- Passes heat from the rim of a round circuit board, Ø66, into the end of an aluminium tube below it.
- Tube: Ø66 outside, 62.8 inside, edges broken by 0.2 mm. It shares the board's axis.
- The gap between them is 1.4 mm and varies by 0.3 mm from one assembly to the next.
- The board is held by three small screws, 21 mm from its axis, and must not be bent.
- It carries 48 V; the tube is bare metal.
- Wires pass inside, up to 30 mm from the axis, through a notch 9 mm wide that begins 24.2 mm from the axis and is open at the board's rim. The largest plug on them is 6.8 x 12.9 mm.
- It must stay on the board while that is lowered into place.
- Three in each robot, 1,800 a year.

The gap varies by 0.3 mm, so a hard spacer would either miss the board or bend it. A soft filled silicone sheet follows the gap, insulates the 48 V and conducts about 3 W/m K. With an adhesive face it stays on the board during fitting.

I take 2 mm sheet. At 1.4 mm it is squeezed by 0.6, and in a gap of 1.7 mm it still presses by 0.3.

The ring is Ø66 outside and Ø61 inside. Its 2.5 mm width covers the tube's 1.6 mm end with 0.9 mm to spare inward, and stays 0.5 mm clear of the wires. It runs unbroken across the board's notch, so it is one closed ring that fits at any angle. That leaves 6.3 x 9 mm of the notch open, too little for the largest plug. So the plugs go through the ring, and the wires into the notch from the rim, before the ring is stuck to the board.

The flat part of the tube's end is about 243 mm², which gives 0.0014 / (3 × 0.000243) = 1.9 K per watt. Die cutting suits a plain ring in soft sheet.

The part in FreeCAD (millimetres):

```python
"""Gap pad small."""

import FreeCAD as App
import Part
from FreeCAD import Vector

GAP_PAD = 2
GAP_PAD_WIDTH = 2.5

board_d = 66

outside = Part.makeCylinder(board_d / 2, GAP_PAD)
bore = Part.makeCylinder(board_d / 2 - GAP_PAD_WIDTH, GAP_PAD + 2, Vector(0, 0, -1))
pad = outside.cut(bore)

result = pad
Part.show(result)
```
